- Adjusting pin for a gear mesh in a robot's elbow. Turning it swings a cover that carries the pinion.
- Datum: joint face between housing and cover.
- Housing side: reamed hole, 8 mm across, 11 mm deep.
- Cover side: blind slot, 10 mm wide and 7 mm deep, lying along the line to the cover's pivot, 126 mm away.
- The gears' centre distance moves half as far as the cover does at this pin, and needs at least ±0.08 mm.
- Access: a 6.6 mm hole in the slot's floor, for a screwdriver.
- Screws clamp the cover once it is set, so the pin takes setting force only.
- 1,500 a year.

±0.08 mm at the gears means ±0.16 mm at the pin, so the head stands 0.2 mm off the shank's centre. Half a turn covers ±0.1 mm at the gears, slightly more than the cover's screw holes allow. With so small a throw, a rough twist of the screwdriver still makes a fine change.

Any slack would be lost motion, so head and shank are each 0.01 mm under their holes: 9.99 and 7.99 mm. The head is 6.8 mm long and stops 0.2 mm short of the slot's floor, so the cover can close on its joint. The shank is 10 mm long and can't bottom in the hole.

I turn it from C45, cut a screwdriver slot 1.5 mm wide and 2 mm deep, then grind the head off centre. Grinding holds the small offset better than a shifted lathe chuck. The tip is chamfered to find its hole.

The model, in CadQuery:

```python
"""Eccentric pin. Turned with a screwdriver, it swings the gear cover about the pivot pin and so sets the roll mesh; the cover's screws then clamp the setting.

The joint face lies at z = 125: the shank stands above it, in the housing, and the head hangs below it, in the cover. The shank's centre line is the z axis.
"""

import cadquery as cq

LEAD_IN = 0.4
SLIP = 0.01
CLAMP_GAP = 0.2
ROLL_X = (125, 238)
GEAR_COVER_X = 115
ECCENTRIC = 0.2

PIN_D, PIN_DEPTH, ECCENTRIC_D, ECCENTRIC_TOP = 8, 10, 10, GEAR_COVER_X + 3
DRIVER_SLOT = (1.5, 2)

head, top, foot = ECCENTRIC_D - SLIP, ECCENTRIC_TOP + CLAMP_GAP, ROLL_X[0]
shank, tip = PIN_D - SLIP, ROLL_X[0] + PIN_DEPTH

pin = (
    cq.Workplane("XY", origin=(0, 0, top))
    .center(ECCENTRIC, 0)
    .circle(head / 2)
    .extrude(foot - top)
    .union(cq.Workplane("XY", origin=(0, 0, foot)).circle(shank / 2).extrude(tip - foot))
    .faces(">Z")
    .edges()
    .chamfer(LEAD_IN)
    .cut(cq.Workplane("XY", origin=(0, 0, top)).box(2 * head, DRIVER_SLOT[0], 2 * DRIVER_SLOT[1]))
)

result = pin
```
